This is the moving contact of one pole in a 400 A disconnector, opened without load. All places count from its hinge axis. There it turns on a 6 mm plain shank between two sprung cheeks set for a thickness of 4.76 mm. A fixed jaw with the same setting grips it from 92 to 124 mm up, on a land from 1 mm behind the axis to 11 mm in front. Two 4 mm rivets, 39 and 54 mm up, hold the lugs that pull it open with up to 257 N. An earthed shaft has its surface 27.6 mm behind the axis, 46.5 mm up, and 8 mm of air must remain. The blade slides into the jaw edge first. Yearly need: 9,000.

Current settles the section. A copper bar of 25.4 x 4.76 mm with 2 mm edge radii has 117 mm², so 400 A gives 3.4 A/mm². Beside a rivet hole it rises to 4.1 over a few millimetres.

The 25.4 mm width covers the jaw's whole land and leaves about 15 mm of air to the earthed shaft. The rounded edges lead the blade between the jaw leaves.

The bar is a stock section, so the blade is only sawn to 136.7 mm, drilled and tinned. Its tip ends level with the jaw's far edge, 124 mm from the hinge. The hinge hole is 6.2 mm, to turn on the shank, and sits 12.7 mm from the end. The rivet holes are 4.1 mm and lie one above the other, so that no cross-section loses metal to both.

CAD program (build123d, mm):

```python
"""Blade."""

from build123d import *

SNUG = 0.1
PLAY = 0.2
MID_ROW = 203
BLADE_T, BLADE_W, BLADE_L = 4.76, 25.4, 124
POST_Y = 20.5
LUG_RIVETS = 15
RIVET_D = 4
HINGE = Vector(102, MID_ROW + POST_Y)
TIE = Vector(132, 270)
PIN_D = 6

with BuildPart() as p:
    with BuildSketch(Plane.XZ.offset(BLADE_W / 2)):
        RectangleRounded(BLADE_W, BLADE_T, 2)  # the round edge leads into the jaw
    extrude(amount=-BLADE_L - BLADE_W / 2)
    Hole((PIN_D + PLAY) / 2)
    with Locations((0, TIE.Y - HINGE.Y)), GridLocations(0, LUG_RIVETS, 1, 2):
        Hole((RIVET_D + SNUG) / 2)

result = p.part
```
